The rear gate of our miniature shopping cart needs its outer frame. All places are measured from the centre of the 2.0 mm steel wire that it hangs on. That wire is straight for 58 mm and then curves forward at both ends.

The gate must swing up into the basket and fall shut by itself. A 1.6 mm cross rib of the basket floor lies 16.0 mm forward and 46.8 mm below, and can serve as the stop. Floor wires pass under it, their tops 0.5 mm below the rib's centre, rising 5.5 degrees forward. Where the gate's lower end swings, the basket is 55 mm clear between its sides.

The frame carries three 1.6 mm cross wires, 6, 17 and 37 mm below the hinge. Goods may lean on the closed gate with 5 N. The body is already plated when the gate is hung. 200,000 a year.

To fall shut without a spring, the gate must be stopped before it hangs plumb. I make it 48.8 mm tall, so that its foot comes to rest just in front of the rib, 18 degrees forward of plumb. Its weight then holds it there, and goods press it against the same rib. The foot still hangs about 0.4 mm above the floor wires.

It is a U of 1.8 mm mild steel wire from the wire bender, narrowing from 59.5 mm at the hinge to 48.5 at the foot, or 50.3 overall, inside the 55 mm. Each tip curls round the hinge wire in a 2.3 mm eye, which leaves 0.3 mm for plating and free swing. The eyes sit where the hinge wire begins to curve, and that limits sideways travel.

With 5 N halfway down, each leg sees 53 MPa. The gate is chromed with its eyes open, and they are closed when it is hung. The plate may craze there.

The model, in CadQuery:

```python
"""Gate frame."""

from math import atan2, cos, pi, radians, sin, tan
import cadquery as cq

FRAME_D = 1.8
RIM_D = 2.0
END_CHAMFER = 0.2
BEND_R = 3
EYE_PLAY = 0.3
EYE_CURL = 225
EYE_TAIL = 2.2
GATE_H, GATE_EYES_W, GATE_FOOT_W = 48.8, 59.5, 48.5

GATE_EYE_R = (RIM_D + EYE_PLAY + FRAME_D) / 2


def half_hooked_line(eyes_w, bar_w, height, eye_r):
    """Half of a U that hangs from the x axis by two eyes, from mid-bar to the eye's tail."""
    neck = cq.Vector(eyes_w / 2, eye_r, 0)
    corner = cq.Vector(bar_w / 2, eye_r, -height)

    # The bend takes the same length off the bar and off the side
    lean = atan2(neck.x - corner.x, height)
    setback = BEND_R * tan((pi / 2 - lean) / 2)
    hoop = (
        cq.Workplane("XZ", origin=(0, eye_r, 0))
        .moveTo(0, -height)
        .lineTo(corner.x - setback, -height)
        .tangentArcPoint(
            (corner.x + setback * sin(lean), -height + setback * cos(lean)),
            relative=False,
        )
        .lineTo(neck.x, 0)
        .wire()
        .val()
    )

    side = neck - corner
    eye = cq.Plane(origin=neck, xDir=side, normal=side.cross(cq.Vector(0, -1, 0)))
    curl = radians(EYE_CURL)
    hook = (
        cq.Workplane(eye)
        .threePointArc(
            (eye_r * sin(curl / 2), eye_r * (1 - cos(curl / 2))),
            (eye_r * sin(curl), eye_r * (1 - cos(curl))),
        )
        .polarLine(EYE_TAIL, EYE_CURL)
        .wire()
        .val()
    )
    return cq.Wire.assembleEdges(hoop.Edges() + hook.Edges())


line = half_hooked_line(GATE_EYES_W, GATE_FOOT_W, GATE_H, GATE_EYE_R)

result = (
    cq.Workplane("YZ", origin=(0, GATE_EYE_R, -GATE_H))
    .circle(FRAME_D / 2)
    .sweep(line)
    .mirror("YZ", union=True)
    .faces("%PLANE")
    .edges()
    .chamfer(END_CHAMFER)
)
```
